Two rotary drives of a robot's shoulder stand at right angles. One link must join their outputs, held from one side only.

Axes: origin where the drives' axes cross, x along the arm, y along the first drive's axis.

- First output: faces +y at y = 39. Second output: faces −x at x = 82, centred on the arm.
- Each has ten M4 threads on a 42 circle, a 24 mm pilot 3 high and a hole for a 3 mm dowel.
- A 4.4 mm cable loom leaves the first output's centre and must reach the second's without standing out.
- The first drive's fixed cover fills a radius of 42 about y, up to y = 32, and the link swings ±100° round it.
- Outer cover: room to y = 55 and z ±39 as far as x = 46, then narrowing to a radius of 43 about x at the second output. It needs two M3 threads on the +y side and two peg holes on the −y side.
- Peak moment 120 N m, in any direction. 100 a year.

The link is an angle: a 12 mm cheek on the first output and a 17 mm foot on the second. Both are 52 mm wide, enough to cover the screw circles.

The worst moment bends the cheek out of its plane. At the first two screw holes its section of 52 × 12 mm, less the holes and a 5 × 5 mm cable groove, has about 940 mm³, so 120 N m gives about 128 MPa. 7075 bears that with a wide margin. Toward the foot a haunch thickens the corner, where a slot for the loom cuts through.

The loom runs in the groove on the cheek's outer face, dives through the slot, and enters the foot's 24 mm bore. The foot begins at x = 65, which leaves room for screw heads beside the swinging joint.

It is milled from a block. Both joint faces are cut in one set-up, so that they stay square to each other. The dowels are pressed into this link and slip into the gears, so no press loads a gear bearing. The cover gets two M3 threads in the cheek and two 4.2 mm peg holes in the foot's end.

CAD program (FreeCAD, mm):

```python
"""Shoulder bracket. A cheek on the output of a cross axis, and a foot that carries the next link."""

import math

import FreeCAD as App
import Part
from FreeCAD import Vector


def sin(degrees):
    return math.sin(math.radians(degrees))


def cos(degrees):
    return math.cos(math.radians(degrees))


j3_x = 82
dowel_d = 3
fit = 0.02

# the large joint, which sits at both the cheek and the foot
out_pcd, out_m, out_n = 42, 4, 10
pilot, dowel_at = 24, 72
face_y, cheek_d = 39, 52
out_angles = [(k + 0.5) * 360 / out_n for k in range(out_n)]

pitch = {3: 0.5, 4: 0.7}
clear = {3: 3.4, 4: 4.5}
centre = [(0, 0)]

cheek_t, t, w = 12, 17, 52
haunch, back, slot = (46, 28), (58, 34), (47, 62)
cover = [(53, -15), (53, 15)]
bracket_r, groove, peg_d, peg_l = 6.5, 5, 4, 4

r = cheek_d / 2
outer = face_y + cheek_t
toe = -cheek_d / 2


def circle(pcd, angles):
    return [(pcd / 2 * cos(a), pcd / 2 * sin(a)) for a in angles]


def holes(points, way, d, depth):
    """Cylinders that start at the points and run that way."""
    return [Part.makeCylinder(d / 2, depth, point, way) for point in points]


def tapped(points, way, m, depth):
    """Blind threads, drilled three pitches deeper."""
    return holes(points, way, m, depth) + holes(points, way, round(m - pitch[m], 1), depth + 3 * pitch[m])


def bracket_side():
    """The bracket seen along z."""
    start = -r - 4  # clear of the cheek's round end
    corners = [(start, face_y), (haunch[0], face_y), (j3_x - t, haunch[1]), (j3_x - t, toe),
               (j3_x, toe), (j3_x, back[1]), (back[0], outer), (start, outer)]
    points = [Vector(x, y, -60) for x, y in corners]
    side = Part.Face(Part.makePolygon(points + points[:1])).extrude(Vector(0, 0, 120))
    bends = [Vector(haunch[0], face_y, 0), Vector(j3_x - t, haunch[1], 0)]
    edges = [e for e in side.Edges if any((e.CenterOfMass - bend).Length < 0.01 for bend in bends)]
    return side.makeFillet(bracket_r, edges)


def bracket_front():
    """The bracket seen along y."""
    a, b = Vector(0, toe, -w / 2), Vector(j3_x, toe, -w / 2)
    c, d = Vector(j3_x, toe, w / 2), Vector(0, toe, w / 2)
    wire = Part.Wire([
        Part.LineSegment(a, b).toShape(),
        Part.LineSegment(b, c).toShape(),
        Part.LineSegment(c, d).toShape(),
        Part.Arc(d, Vector(-r, toe, 0), a).toShape(),
    ])
    return Part.Face(wire).extrude(Vector(0, outer - toe, 0))


def cable_slot(x0, x1, radius):
    """A slot with round ends, cut down from the back of the cheek."""
    a, b = Vector(x0 + radius, outer, -radius), Vector(x1 - radius, outer, -radius)
    c, d = Vector(x1 - radius, outer, radius), Vector(x0 + radius, outer, radius)
    wire = Part.Wire([
        Part.LineSegment(a, b).toShape(),
        Part.Arc(b, Vector(x1, outer, 0), c).toShape(),
        Part.LineSegment(c, d).toShape(),
        Part.Arc(d, Vector(x0, outer, 0), a).toShape(),
    ])
    return Part.Face(wire).extrude(Vector(0, -40, 0))


def foot_pegs():
    """Where the right cover's two pegs enter the end of the foot."""
    return [Vector(j3_x - t / 2, toe, z) for z in (-(w / 2 - 9), w / 2 - 9)]


bracket = bracket_front().common(bracket_side())

# Pilot bore, dowel hole and screw holes in the cheek and in the foot
tools = []
for points, d in [(centre, pilot + fit),
                  (circle(out_pcd, [-dowel_at]), dowel_d - fit),
                  (circle(out_pcd, out_angles), clear[out_m])]:
    tools += holes([Vector(u, face_y, v) for u, v in points], Vector(0, 1, 0), d, cheek_t)
    tools += holes([Vector(j3_x - t, u, v) for u, v in points], Vector(1, 0, 0), d, t)

tools.append(Part.makeBox(slot[1] - groove, groove, groove, Vector(0, outer - groove, -groove / 2)))  # for the loom
tools.append(cable_slot(*slot, 4.1))
tools += tapped([Vector(x, outer, z) for x, z in cover], Vector(0, -1, 0), 3, 7)
tools += holes(foot_pegs(), Vector(0, 1, 0), peg_d + 0.2, peg_l + 0.5)

for tool in tools:
    bracket = bracket.cut(tool)

result = bracket.removeSplitter()
Part.show(result)
```
